A 320 g switch in a nylon case hangs on a 35 mm rail by a fixed hook above and this part below, which snaps behind the rail's lower lip, is pulled 6.5 mm out with a screwdriver, and must stay out by itself. Measured inward from the case's lower edge, the lip's edge lies at 27.3 mm, in a slot 3.9 to 5.2 mm from the case's back; the channel is 5.2 mm deep and 18 mm wide (18.8 past 22.5 mm), with 21.6 mm wide grooves, 2.1 to 3.8 mm deep, up to 7.4 mm and from 16.9 to 29 mm, and its sides have notches 21.4 mm apart at 15 mm and 21.7 mm apart at 22.2 mm, with humps 18.7 mm apart at 18.3 mm. A second copy at the top edge takes an M3 wall screw when pulled out, so 200,000 are needed a year.

Latch, spring and screw lug are one piece here, because two sprung arms can do the work of a separate spring. That asks for a springy plastic that slides well on nylon: acetal, injection moulded.

The arms' barbs stand 0.2 mm into the ramps of the inner notches, so they push the slider home. Pulled out, they ride over the humps and drop into the outer notches. Each tip bends about 1.4 mm over 12.6 mm; with a 2.85 mm root the strain is at most 1.5 x 2.85 x 1.4 / 12.6² = 3.8%, for the short time on the hump.

The nose reaches 1.7 mm behind the rail's lip. Its rear edge has a 1.85 mm bevel, more than that overlap, so the lip can push the slider aside when the unit is pressed on. Guides 21.2 mm wide run in the grooves, whose ends stop the stroke. The 3.5 mm hole takes the screwdriver or an M3 screw. The plate is 1.9 mm thick, with hollowed ribs on its front.

The part in build123d (millimetres):

```python
"""Slider. y runs inward from the tail, which at home stands 7 outside the case's lower edge; z runs forward from the rear face,
0.3 in front of the case's back. The arms are drawn free: they stand 0.2 into the ramps, and so push the slider home."""

from build123d import *

DRAFT = 0.5
RAIL_FLOOR = 5.2
RAIL_SLOT = 1.3
SLIDER_L, SLIDER_W, SLIDER_T, SLIDER_PLATE, SLIDER_BACK = 36, 17.6, 4.7, 1.9, 0.3
ARM_ROOT = 15.8
GUIDE_W = 21.2
GUIDE_T = 1.4
TAIL_GUIDE, NOSE_GUIDE, SLIDER_CATCH = (9, 14.4), (30.4, 32.7), 34


def box(u0, u1, v0, v1, mode=Mode.ADD):
    """Sketches a rectangle by its edges."""
    with Locations(((u0 + u1) / 2, (v0 + v1) / 2)):
        Rectangle(abs(u1 - u0), abs(v1 - v0), mode=mode)


def discs(points, d, mode=Mode.ADD):
    """Sketches a circle at each point."""
    with Locations(*points):
        Circle(d / 2, mode=mode)


def rounded(corners):
    """Sketches a polygon whose corners are (x, y) or (x, y, radius), anticlockwise."""
    with BuildSketch() as shape:
        Polygon(*[c[:2] for c in corners], align=None)
        for x, y, radius in [c for c in corners if len(c) == 3]:
            fillet(shape.vertices().sort_by_distance((x, y, 0))[0], radius)
    add(shape.sketch)


def mirrored(half):
    """A whole outline from its right half, which runs upward."""
    return half + [(-c[0], *c[1:]) for c in reversed(half) if c[0]]


def drafted(sketch, start, end, mode=Mode.ADD, draft=DRAFT):
    """Extrudes a sketch from one level to another, narrowing by the draft on the way."""
    root = Plane((0, 0, start), z_dir=(0, 0, end - start))
    prisms = [Solid.extrude(Pos(Z=start) * face, (0, 0, end - start)) for face in sketch.faces()]
    add([p.draft(p.faces().filter_by(lambda f: f.bounding_box().size.Z > 0.01), root, draft) if draft else p for p in prisms], mode=mode)


def pad(u0, u1, v0, v1, start, end, mode=Mode.ADD, draft=DRAFT):
    """A rectangular rib or slot between two levels."""
    with BuildSketch() as section:
        box(u0, u1, v0, v1)
    drafted(section.sketch, start, end, mode, draft)


edge = SLIDER_W / 2
with BuildPart() as slider:
    with BuildSketch() as plate:
        rounded(mirrored([(edge, 0, 0.8), (edge, 24.4, 2), (11.25, 29.35, 0.5), (6.9, 27.7), (5.95, ARM_ROOT), (5.15, ARM_ROOT),
                          (5.2, 28.9, 0.4), (9.25, 29.8), (9.25, SLIDER_L)]))
        discs([(0, 3.8)], 3.5, Mode.SUBTRACT)
        with Locations((0, 23.3)):
            SlotOverall(8.8, 4, rotation=90, mode=Mode.SUBTRACT)
    extrude(amount=SLIDER_PLATE)
    chamfer(slider.edges().filter_by(Axis.X).group_by(Axis.Y)[-1].sort_by(Axis.Z)[0], SLIDER_PLATE - 0.05)  # lead-in for the rail
    with BuildSketch() as ribs:
        box(-edge, edge, 0, TAIL_GUIDE[1])
        box(-9.25, 9.25, NOSE_GUIDE[0], SLIDER_CATCH)
        box(-5, 5, 12, 31)
        box(1.4 - edge, edge - 1.4, 1.2, TAIL_GUIDE[1] - 1.4, Mode.SUBTRACT)
        box(-3.6, 3.6, TAIL_GUIDE[1], NOSE_GUIDE[0], Mode.SUBTRACT)
        box(-7.8, 7.8, NOSE_GUIDE[0] + 1.2, SLIDER_CATCH - 1, Mode.SUBTRACT)
        add(plate.sketch, mode=Mode.INTERSECT)
    drafted(ribs.sketch, SLIDER_PLATE, SLIDER_T, draft=0)
    pad(-9.25, 9.25, SLIDER_CATCH, SLIDER_L, SLIDER_PLATE, RAIL_FLOOR - RAIL_SLOT - SLIDER_BACK, draft=0)  # catch behind the rail's lip
    for way in (1, -1):
        for low, high in (TAIL_GUIDE, NOSE_GUIDE):
            pad(way * (edge - 0.5), way * GUIDE_W / 2, low, high, SLIDER_PLATE, SLIDER_PLATE + GUIDE_T, draft=0)

result = slider.part
```
